A sewer crawler has a row of gears in a shallow room on each side of its hull. This part closes that room and carries the outer ends of three wheel axles.

Datum: the middle axle on the hull's side face; x along the crawler, y up.
- Axles of 12 mm at x = −80, 0 and 80. Each runs in a 12 x 24 x 6 bearing that starts at the hull face, with a 12 x 22 x 6 shaft seal outside it.
- Bearing load: up to 415 N radial.
- Gear room: radius 18.5 round each axle and 25 round (±40, 6.3). The hull's O-ring groove follows it, from 0.8 to 2.8 mm further out.
- Two 3 mm pins stand in the hull at (±98, 16.5).
- Hull face: y from −22.5 to 35.5, with a 4 mm lid on top. It ends 107 mm ahead of the middle axle and 140 mm behind it.
- Wheels leave 5 mm outside the hull face, and 13.5 mm within 44 mm diameter round each axle.
- Sewage outside, gas inside, 1 bar either way.
- 800 a year.

The plate must be thin between the wheels' hubs yet deep enough at the axles for a bearing and a seal. I mill it from solid 304, which stands up to sewage uncoated. It is 3 mm thick, with three 30 mm bosses reaching 13 mm from the hull face.

Each boss takes the bearing from inside and the seal from outside. The 1 mm left between them is a shoulder for both. The wall round the bearing is 3 mm, and 415 N on a 24 x 6 seat is only 3 MPa.

One pin sits in a round hole and places the plate. The other sits in a slot 3.5 mm long, so it sets the angle without fighting the hole spacing.

Ten countersunk M3 screws stand outside the seal: one in each of the eight valleys between gears and one at each end. At 1 bar on roughly 200 x 50 mm, each holds about 100 N.

The model, in OpenSCAD:

```openscad
// Side plate.

$fn = 96;

CLEARANCE = 3.4;  // hole for an M3 screw
SUNK_HEAD = 2.24;  // ISO 10642 head, times the thread
LEAD = 0.4;  // lead-in chamfer of seats
SLIP = 0.02;
SNUG = 0.01;
TYRE_R = 67.5;
AXLE_Z = TYRE_R;
AXLE_STEP = 80;
BODY_FRONT = -107;
BODY_LOW = 45;
BODY_TOP = 103;
PLATE_T = 3;
PLATE_EAR_Y = 76;
PLATE_EAR_Z = 107;
BOSS_D = 30;
BOSS_H = 13;
BOSS_CHAMFER = 0.8;
PLATE_END_SCREW = [99, -15.5];  // from the middle axle
PLATE_DOWEL = [98, 16.5];
DOWEL_D = 3;
DOWEL_SLOT = 3.5;  // one dowel places a side plate, and the other clocks it in a slot of this length
AXLE_BEARING = [12, 24, 6];
AXLE_SEAL = [12, 22, 6];
AXLE_TEETH = 34;
IDLER_TEETH = 47;
DRIVE_M = 1;
GEAR_ROOM = 0.5;
GEAR_STEP = DRIVE_M * (AXLE_TEETH + IDLER_TEETH) / 2;  // from an axle to an idler
IDLER_AT = [AXLE_STEP / 2, sqrt(pow(GEAR_STEP, 2) - pow(AXLE_STEP / 2, 2))];
VALLEY_R = 5.5;
SIDES = [-1, 1];  // toward -x and +x, along the crawler
eps = 0.01;

function unit(v) = v / norm(v);

// The arc that rounds corner p, between its neighbours a and b.
function rounded(a, p, b, r) =
    let (
        u = unit(a - p),
        v = unit(b - p),
        half_angle = acos(u * v) / 2,
        centre = p + unit(u + v) * r / sin(half_angle),
        start = p + u * r / tan(half_angle) - centre,
        from = atan2(start.y, start.x),
        sweep = sign(cross(v, u)) * (180 - 2 * half_angle),
        steps = ceil($fn * abs(sweep) / 360)
    )
    [for (i = [0:steps]) centre + r * [cos(from + sweep * i / steps), sin(from + sweep * i / steps)]];

// A flat outline from corners [x, y, radius], counterclockwise.
module rounded_outline(corners) {
    n = len(corners);
    xy = [for (c = corners) [c.x, c.y]];
    polygon([for (i = [0:n - 1]) each rounded(xy[(i + n - 1) % n], xy[i], xy[(i + 1) % n], corners[i][2])]);
}

// The cutters go down from z = 0.
module plain(d, depth) {
    translate([0, 0, -depth])
        cylinder(d = d, h = depth + eps);
}

module lead_in(d, lead) {
    translate([0, 0, -lead])
        cylinder(r1 = d / 2, r2 = d / 2 + lead + eps, h = lead + eps);
}

module seat(d, depth, lead = LEAD) {
    plain(d, depth);
    lead_in(d, lead);
}

// A clearance hole for an ISO 10642 screw.
module countersunk(d, depth) {
    plain(CLEARANCE, depth);
    lead_in(CLEARANCE, (SUNK_HEAD * d - CLEARANCE) / 2);
}

module boss() {
    r = BOSS_D / 2;
    rotate_extrude()
        polygon([[0, 0], [r, 0], [r, BOSS_H - BOSS_CHAMFER], [r - BOSS_CHAMFER, BOSS_H], [0, BOSS_H]]);
}

module stretched(length) {
    hull()
        for (s = SIDES)
            translate([s * length / 2, 0, 0])
                children();
}

// A screw stands in each valley between two gears, and one at each end.
from_axle = DRIVE_M * (AXLE_TEETH / 2 + 1) + GEAR_ROOM + VALLEY_R;
from_idler = DRIVE_M * (IDLER_TEETH / 2 + 1) + GEAR_ROOM + VALLEY_R;
valley_angle = acos((pow(from_axle, 2) + pow(GEAR_STEP, 2) - pow(from_idler, 2)) / (2 * from_axle * GEAR_STEP));
idler_angle = atan2(IDLER_AT.y, IDLER_AT.x);
plate_screws = [
    for (s = SIDES, k = SIDES, up = SIDES)
        let (a = idler_angle + up * valley_angle)
        [s * (IDLER_AT.x + k * (IDLER_AT.x - from_axle * cos(a))), from_axle * sin(a)],
    for (s = SIDES) [s * PLATE_END_SCREW.x, PLATE_END_SCREW.y]
];

AXLES = [for (k = [-1:1]) [k * AXLE_STEP, 0]];

low = BODY_LOW - AXLE_Z;
top = BODY_TOP - AXLE_Z;
ear = PLATE_EAR_Z - AXLE_Z;
end = -BODY_FRONT;
half = [[end, low, 2], [end, ear, 3], [PLATE_EAR_Y, ear, 6], [PLATE_EAR_Y - 6, top, 8]];
mouth = 0.3;

difference() {
    union() {
        linear_extrude(PLATE_T)
            rounded_outline(concat(half, [for (i = [3:-1:0]) [-half[i].x, half[i].y, half[i][2]]]));
        for (p = AXLES)
            translate(p)
                boss();
    }
    for (p = AXLES)
        translate(p) {
            rotate([180, 0, 0]) {
                seat(AXLE_BEARING[1] - SNUG, AXLE_BEARING[2]);
                plain(AXLE_BEARING[1] - 5, BOSS_H + eps);
            }
            translate([0, 0, BOSS_H])
                seat(AXLE_SEAL[1], AXLE_SEAL[2]);
        }
    for (p = plate_screws)
        translate([p.x, p.y, PLATE_T])
            countersunk(3, PLATE_T + eps);
    translate([-PLATE_DOWEL.x, PLATE_DOWEL.y, 0])
        rotate([180, 0, 0])
            seat(DOWEL_D + SLIP, PLATE_T + eps, mouth);
    translate(PLATE_DOWEL)
        rotate([180, 0, 0]) {
            stretched(DOWEL_SLOT - DOWEL_D - SLIP)
                plain(DOWEL_D + SLIP, PLATE_T + eps);
            stretched(DOWEL_SLOT - DOWEL_D - SLIP)
                lead_in(DOWEL_D + SLIP, mouth);
        }
}
```
